- Carries a vibrating bowl drive on four legs; about 165 N with the bowl full.
- Datum: centre of the top face, in mm.
- Legs: 30 x 30 profile at (±95, ±95), cores tapped M8, ends square.
- Drive feet: four on an 85 radius, at 32° and every 90° on. Under each, an M6 stud with a nut 11.5 across its corners hangs up to 11 below the top face. It must be free to shift 1.1 each way.
- Each foot sits on a plate 18 wide that reaches 52 from the foot's axis, turned 24° further than the foot's own angle. Two M5 levelling screws hold the plate 0 to 3 above a 1 mm steel shim of the same outline, which lies on the platform. An M4 screw, 37 from the foot, pulls the plate down; 8.4 to 11.4 of the screw reaches below the top face, depending on the setting.
- Indoors, continuous 100 Hz shaking through rubber.
- Yearly need: 100.

Legs at ±95 mm with 30 mm sections give a square of 220 mm, flush with their outer faces. I mill it from 15 mm 6061 plate, which gives the M4 screws 8.4 to 11.4 mm of thread, at least two diameters.

The ends of the foot plates overlap the leg screws in plan. The M8 button heads, 4.4 mm high, therefore go into recesses 5 mm deep, and 10 mm of plate stays under them.

Each foot's nut hangs in a 16 mm through hole. Around 11.5 mm corners that leaves 2.2 mm a side, enough for the 1.1 mm of setting. The stud ends 4 mm above the underside even at the lowest setting. All holes are worked from the top, in one clamping.

The model, in CadQuery:

```python
"""Platform. The origin is the centre of the underside; the brief's datum, the top face, lies at z = 15."""

from math import cos, radians, sin
import cadquery as cq

CLEARANCE = {3: 3.4, 4: 4.5, 5: 5.5, 6: 6.6, 8: 9}
RECESS = {3: 6, 4: 8, 5: 10, 6: 11, 8: 15}
PROFILE = 30
M8_SINK = 5
PLATFORM = 220
PLATFORM_T = 15
LEGS = [(sx * (PLATFORM - PROFILE) / 2, sy * (PLATFORM - PROFILE) / 2) for sx in (-1, 1) for sy in (-1, 1)]
QUARTERS = (0, 90, 180, 270)
FOOT_R = 85
FOOT_ANGLE = 32
FOOT_NUT_ROOM = 16
FOOT_PLATE_TURN = 24
FOOT_SCREW_AT = 37


def polar(radius, angle, centre=(0, 0)):
    return (centre[0] + radius * cos(radians(angle)), centre[1] + radius * sin(radians(angle)))


FEET = [polar(FOOT_R, FOOT_ANGLE + q) for q in QUARTERS]
FOOT_SCREWS = [
    polar(FOOT_SCREW_AT, FOOT_ANGLE + q + FOOT_PLATE_TURN, centre=foot) for q, foot in zip(QUARTERS, FEET)
]

plate = (
    cq.Workplane("XY")
    .box(PLATFORM, PLATFORM, PLATFORM_T, centered=(True, True, False))
    .faces(">Z")
    .workplane(origin=(0, 0, PLATFORM_T))
    .tag("top")
    .pushPoints(LEGS)
    .cboreHole(CLEARANCE[8], RECESS[8], M8_SINK)
    .workplaneFromTagged("top")
    .pushPoints(FEET)
    .hole(FOOT_NUT_ROOM)
    .workplaneFromTagged("top")
    .pushPoints(FOOT_SCREWS)
    .hole(4)
)

result = plate
```
